- Closes a milk centrifuge's bowl and lets out skim milk and cream. It spins at 8,340 rpm, full of milk outside radius 14.5 mm.
- Datum: the flange of the bowl's base, 95 mm across. Above it the base is 91.9 mm across and 11 high, with a rubber ring at 8. A 3 mm pin stands out 1.3 mm at height 3.
- Three ribs inside: their tops lie on a 45° cone where radius + height = 84.9 mm, once the nut has squeezed the springy discs under them by 1.5 mm. Until then they stand 1.5 mm higher.
- Cream neck inside: 28.8 mm across, 85.8 high, sealing ring at 76.7, cream outlet (4 mm) at 81, in line with the pin.
- Feed tube: 18 mm, threaded from 86 to 94.5, for a nut 6 mm high.
- Skim milk must leave at radius 14.5, between heights 70 and 76.
- Room: below a 45° cone where radius + height = 92, within a 106 mm bore. A 45 mm hole in the cone's top lets the neck through.
- Washed daily; 1,500 a year.

Speed and milk pressure both stretch the wall. I spin it from 1.5 mm stainless 304 and bore the skirt to 92 mm, which leaves 1.2 mm there. The metal's own speed gives 13 MPa and the milk's 0.75 MPa gives 0.75 × 46 / 1.2 = 29 MPa. Together that is 42, against a yield strength of about 205.

Skirt and neck are bored in one chucking, since they centre the hood on the base and the cream neck. The neck's bore of 29 mm also sets the radius at which skim milk leaves. A chamfer in the skirt's mouth leads it over the rubber ring.

The cone bears on the ribs, and the flat crown takes the nut at height 88. The nut draws the skirt down to the flange.

Three 2 mm ports at height 73 let the skim milk out, below the sealing ring. A 4.6 mm window at 81 frees the cream outlet. A 3.2 mm slot in the skirt fits over the pin, so the hood goes on one way only and keeps its balance.

The part in CadQuery (millimetres):

```python
"""Hood. Its skirt stands on the base's flange at z = 2, so heights here are 2 mm more than from the flange."""

from math import sqrt
import cadquery as cq

SMALL_PIN = 3
BOWL_R = 46
TUBE_D = 18
FLANGE = (47.5, 2)
TAKE_UP = 1.5
HOOD_PIN_Z = 5
DISCS = 24
DISC_T = 0.4
DISC_GAP = 0.4
DISC_CONE = 56.5
DISC_PITCH = (DISC_T + DISC_GAP) * sqrt(2)
TOP_T = 0.8
TOP_CONE = DISC_CONE + DISCS * DISC_PITCH
RIB_D = 1.5
HOOD_T, HOOD_CONE, HOOD_SEAT, NUT_Z = 1.5, TOP_CONE + (TOP_T + RIB_D) * sqrt(2), 15.5, 90
SKIM_WEIR = 14.5
SKIM_PORT = 2
SKIM_Z = 75
CREAM_Z = 83


def face(points):
    """A flat outline; a third number rounds that corner."""
    corners = [p[:2] for p in points]
    sketch = cq.Sketch().polygon(corners + corners[:1])
    for p in points:
        if len(p) > 2:
            sketch = sketch.reset().vertices(cq.selectors.NearestToPointSelector((p[0], p[1], 0))).fillet(p[2])
    return sketch.reset()


def turned(points):
    """A solid of revolution about z from (r, z) points."""
    return cq.Workplane("XZ").placeSketch(face(points)).revolve(360, (0, 0, 0), (0, 1, 0))


CROWN = NUT_Z - HOOD_T
HOOD_R, HOOD_NECK, SKIRT_Z = BOWL_R - 0.3, SKIM_WEIR - 0.2, FLANGE[1]
HOOD = [(HOOD_R, SKIRT_Z), (HOOD_R, HOOD_CONE - HOOD_R, 5), (HOOD_NECK, HOOD_CONE - HOOD_NECK, 4.2), (HOOD_NECK, CROWN, 2), (TUBE_D / 2 + 0.05, CROWN)]  # inside
OUTER_R, OUTER_NECK = HOOD_R + HOOD_T, HOOD_NECK + HOOD_T
OUTER_CONE = HOOD_CONE + HOOD_T * sqrt(2)
OUTSIDE = [(OUTER_R, SKIRT_Z), (OUTER_R, OUTER_CONE - OUTER_R, 5 + HOOD_T), (OUTER_NECK, OUTER_CONE - OUTER_NECK, 4.2 - HOOD_T),
           (OUTER_NECK, NUT_Z, 2 + HOOD_T), (TUBE_D / 2 + 0.05, NUT_Z)]
WINDOW_D, HOOD_SLOT = 4.6, SMALL_PIN + 0.2
NECK_BORED = CREAM_Z + 3


def hood_blank():
    """Its skirt is bored to the base, with a lead-in for the ring, and its neck to the cream neck."""
    bore = turned([(0, SKIRT_Z), (BOWL_R + 0.5, SKIRT_Z), (BOWL_R, SKIRT_Z + 1.5), (BOWL_R, HOOD_SEAT), (HOOD_R - 0.2, HOOD_SEAT + 0.5),
                   (SKIM_WEIR, HOOD_SEAT + 0.5), (SKIM_WEIR, NECK_BORED), (HOOD_NECK - 0.3, NECK_BORED + 0.5), (0, NECK_BORED + 0.5)])
    return turned(HOOD + OUTSIDE[::-1]).cut(bore)


hood = hood_blank()

skim_port = cq.Workplane("YZ", origin=(OUTER_NECK - 3, 0, SKIM_Z)).circle(SKIM_PORT / 2).extrude(6)
for way in (30, 150, 270):
    hood = hood.cut(skim_port.rotate((0, 0, 0), (0, 0, 1), way))

cream_window = cq.Workplane("YZ", origin=(OUTER_NECK - 3, 0, CREAM_Z)).circle(WINDOW_D / 2).extrude(6)
hood = hood.cut(cream_window)

pin_slot = (
    cq.Workplane("YZ", origin=(HOOD_R - 1, 0, SKIRT_Z))
    .slot2D(2 * (HOOD_PIN_Z + TAKE_UP - SKIRT_Z) + HOOD_SLOT, HOOD_SLOT, 90)
    .extrude(4)
)
hood = hood.cut(pin_slot)

result = hood
```
